A coil car's lift cylinder hangs through its deck by a flange near the top. We need the seat between flange and deck, one a car, 12 a year.

From the cylinder's axis and the deck's top face:
- The deck has a hole of 230. Below it, cross webs stand at 105 either way along the car, and side plates start 160 out across it.
- The flange is 250 across, with a pilot of 169.9 that is 6 long and eight M16 screws on 210.
- A port block on the barrel, 30 wide and reaching 112 out, must pass through the seat.
- Flange and gland stand 37 above the seat, the screws' heads 41. The lowered saddle stops 80 above the deck.

The cylinder presses down with up to 123 kN. If the saddle jams while lowering, it pulls up with 78.5 kN. It must stand parallel to the deck's guide tubes.

The flange overlaps the deck's hole by only 10 mm all round, so something has to carry 123 kN across to the frame. A 340 mm square of S355 does it: it reaches past the webs and 10 over the side plates, which then take the push from below.

It is 25 thick. That gives the M16 screws full threads for an upward pull of 78.5/8 = 9.8 kN each, and leaves 18 between gland and lowered saddle, and 14 over the screws' heads.

The 170 bore centres the flange's pilot. A notch 36 wide, reaching 120 from the axis, lets the port block through with 3 on each side. The tapped holes start 22.5° off the axes, so the notch falls midway between two and 14 mm of steel is left beside each.

The plate is plasma-cut and welded on. Face, bore and threads are cut in the stress-relieved frame, in one setting with the guide tubes, so the cylinder pushes parallel to the columns.

The part in FreeCAD (millimetres):

```python
"""Cylinder seat. The cylinder's flange bears on its face at z = 0.
z points down: the deck's top face is at z = 25."""

import math

import FreeCAD as App
import Part
from FreeCAD import Vector

SEAT_L, SEAT_T = 340, 25  # the cylinder's seat reaches over the webs and side plates
NOTCH_W, NOTCH_Y = 36, 120  # the port block passes here
FLANGE_PCD = 210
FLANGE_SCREWS = 8
FLANGE_SCREW = 16
PILOT_D = 170


def circle_of(pcd, count, start=0):
    """Places on a bolt circle."""
    turns = [math.radians(start + k * 360 / count) for k in range(count)]
    return [Vector(pcd / 2 * math.cos(a), pcd / 2 * math.sin(a), 0) for a in turns]


FLANGE_HOLES = circle_of(FLANGE_PCD, FLANGE_SCREWS, 22.5)


def seat_plate(bore, thickness):
    plate = Part.makeBox(SEAT_L, SEAT_L, thickness, Vector(-SEAT_L / 2, -SEAT_L / 2, 0))
    corners = [e for e in plate.Edges if abs(e.CenterOfMass.z - thickness / 2) < 0.01]
    plate = plate.makeFillet(30, corners)

    # the bore and the notch are one opening
    r = 12
    x = NOTCH_W / 2
    y = math.sqrt((bore / 2) ** 2 - x**2)  # the notch's sides meet the bore here
    mid = r * math.sqrt(0.5)
    opening = Part.Wire([
        Part.Arc(Vector(-x, y, 0), Vector(0, -bore / 2, 0), Vector(x, y, 0)).toShape(),
        Part.LineSegment(Vector(x, y, 0), Vector(x, NOTCH_Y - r, 0)).toShape(),
        Part.Arc(
            Vector(x, NOTCH_Y - r, 0),
            Vector(x - r + mid, NOTCH_Y - r + mid, 0),
            Vector(x - r, NOTCH_Y, 0),
        ).toShape(),
        Part.LineSegment(Vector(x - r, NOTCH_Y, 0), Vector(-x + r, NOTCH_Y, 0)).toShape(),
        Part.Arc(
            Vector(-x + r, NOTCH_Y, 0),
            Vector(-x + r - mid, NOTCH_Y - r + mid, 0),
            Vector(-x, NOTCH_Y - r, 0),
        ).toShape(),
        Part.LineSegment(Vector(-x, NOTCH_Y - r, 0), Vector(-x, y, 0)).toShape(),
    ])
    return plate.cut(Part.Face(opening).extrude(Vector(0, 0, thickness)))


seat = seat_plate(PILOT_D, SEAT_T)
for place in FLANGE_HOLES:
    seat = seat.cut(Part.makeCylinder(FLANGE_SCREW / 2, SEAT_T, place))

result = seat
Part.show(result)
```
